This part holds up to 50 kg of wet mortar above the trowel of a plastering machine and lets it slide to the wall at a slope of 36 degrees. It hinges on a 20 mm bar by two ribs at x ±461.5 from its middle, welded beneath it; its underside passes 16 mm above the bar's axis and rests on two rollers near x ±180, 185 mm down the slope, with a 10 × 15 mm tube welded across at 208 mm, and its lip must reach 247 mm to meet the trowel. Upright pins at x ±475 stand through the bar, with nuts reaching in to x ±464.6, and a side cheek stands at x −492; the tray is scraped clean daily, and 300 are made a year.

Mortar is wet, alkaline and scraped off with steel tools, so paint wouldn't last. The tray is bare 304, and 1.5 mm is enough because ribs, bar and cross tube carry the load.

From the lip it runs 273 mm back, ending 26 mm behind the bar. There its edge folds 28 mm down and returns 12 mm, which stiffens the end farthest from the rollers and leaves no sharp edge for hands.

The width changes along the slope. Beside the bar the pins' nuts come in to 464.6 mm, so the sheet stops at ±463. From 45 mm down the slope it widens to ±485, 970 mm in all, which feeds as much of the trowel as it can and stays 7 mm off the cheek.

It is one laser-cut blank with two bends. The top is smooth, with no holes or screws for mortar to set on.

The part in FreeCAD (millimetres):

```python
"""Tray. Drawn level, about its bar."""

import FreeCAD as App
import Part
from FreeCAD import Vector

TRAY_OVER = 16
TRAY_FRONT = 26
TRAY_L = 247
TRAY_LIP = 28
TRAY_X = 485
TRAY_NOTCH = (463, 45)
TRAY_T = 1.5


def outline(*corners):
    """A face with square corners, each given as a point and its radius; 0 leaves it sharp."""
    bends = []
    for i, (p, radius) in enumerate(corners):
        before = (corners[i - 1][0] - p).normalize()
        after = (corners[(i + 1) % len(corners)][0] - p).normalize()
        inward = before + after
        middle = p + inward * radius - inward.normalize() * radius
        bends.append((p + before * radius, middle, p + after * radius, radius))
    edges = []
    for i, (start, middle, end, radius) in enumerate(bends):
        if radius:
            edges.append(Part.Arc(start, middle, end).toShape())
        edges.append(Part.LineSegment(end, bends[(i + 1) % len(bends)][0]).toShape())
    return Part.Face(Part.Wire(edges))


def side(y, z):
    """Point on the section plane across the machine, at the left end of the fold."""
    return Vector(-TRAY_NOTCH[0], y, z)


top = TRAY_OVER + TRAY_T
bottom = top - TRAY_LIP
inside = TRAY_T
outside = inside + TRAY_T

# Section of the folded sheet; the inside radius is one thickness
folded = outline(
    (side(TRAY_L, top), 0),
    (side(-TRAY_FRONT, top), outside),
    (side(-TRAY_FRONT, bottom), outside),
    (side(12 - TRAY_FRONT, bottom), 0),
    (side(12 - TRAY_FRONT, bottom + TRAY_T), 0),
    (side(TRAY_T - TRAY_FRONT, bottom + TRAY_T), inside),
    (side(TRAY_T - TRAY_FRONT, TRAY_OVER), inside),
    (side(TRAY_L, TRAY_OVER), 0),
).extrude(Vector(2 * TRAY_NOTCH[0], 0, 0))

plate = outline(
    (Vector(-TRAY_X, TRAY_NOTCH[1], TRAY_OVER), 5),
    (Vector(TRAY_X, TRAY_NOTCH[1], TRAY_OVER), 5),
    (Vector(TRAY_X, TRAY_L, TRAY_OVER), 5),
    (Vector(-TRAY_X, TRAY_L, TRAY_OVER), 5),
).extrude(Vector(0, 0, TRAY_T))

result = folded.fuse(plate).removeSplitter()
Part.show(result)
```
